- Joins a worm's free end to the long shaft of a hand crank, so that a fire monitor can be tilted without power.
- Datum: end face of the worm, z toward the crank.
- Worm end: 11.98 diameter, standing 19 out of its bearing cover, with a 3 mm cross hole at z −8.
- Crank shaft: 11.11 bright bar in line with it, starting at z 1, with a 3 mm cross hole at z 11.
- Both are held by 3 × 16 spring pins, which must not stick out where sleeves or fingers pass.
- Torque: 200 N on a 48 mm crank, 9.6 N m either way.
- Used outdoors in spray; 300 a year.

The two ends differ by less than a millimetre, so a plain sleeve with a stepped bore joins them. It is 38 long: 12.04 for the first 18, then 11.2 for the shaft. It starts 2 mm clear of the bearing cover.

The pins set the wall. At 9.6 N m a pin presses each side of the worm's bore with 9.6 / 0.012 = 800 N. With 17 outside, the wall there is 2.5, of which the 16 mm pin fills the inner 2, so the bearing stress is 800 / (2 × 3), about 133 MPa. C45 yields near 430. The same 17 hides a 16 mm pin completely.

It is turned from bar and cross drilled at 9 and 28 from the sleeve's own end on the worm side. Zinc plating with a yellow passivate keeps off the rust.

CAD program (CadQuery, mm):

```python
"""Shaft coupling. Here z starts at the sleeve's own end on the worm side, which is z -17 from the worm's end face."""

import cadquery as cq

JOURNAL_R = 6
WORM_PIN = -70
PIN_D = 3

SHAFT_BORE_R = 5.6
SHAFT_FROM = 79
SHAFT_PINS = (10, 204)
MUFF_R, MUFF_FROM, MUFF_L = 8.5, 61, 38
MUFF_HOLES = [(0, -WORM_PIN - MUFF_FROM), (0, SHAFT_FROM + SHAFT_PINS[0] - MUFF_FROM)]

step = SHAFT_FROM - MUFF_FROM
bore_r = JOURNAL_R + 0.02

# The half section (radius, z)
sleeve = (
    cq.Workplane("XZ")
    .polyline([
        (bore_r + 0.4, 0),
        (MUFF_R - 0.5, 0),
        (MUFF_R, 0.5),
        (MUFF_R, MUFF_L - 1.5),
        (MUFF_R - 1.5, MUFF_L),
        (SHAFT_BORE_R, MUFF_L),
        (SHAFT_BORE_R, step),
        (bore_r, step),
        (bore_r, 0.4),
    ])
    .close()
    .revolve(360, (0, 0), (0, 1))
)

cross_pins = (
    cq.Workplane("YZ")
    .pushPoints(MUFF_HOLES)
    .circle(PIN_D / 2)
    .extrude(MUFF_R + 1, both=True)
)

result = sleeve.cut(cross_pins)
```
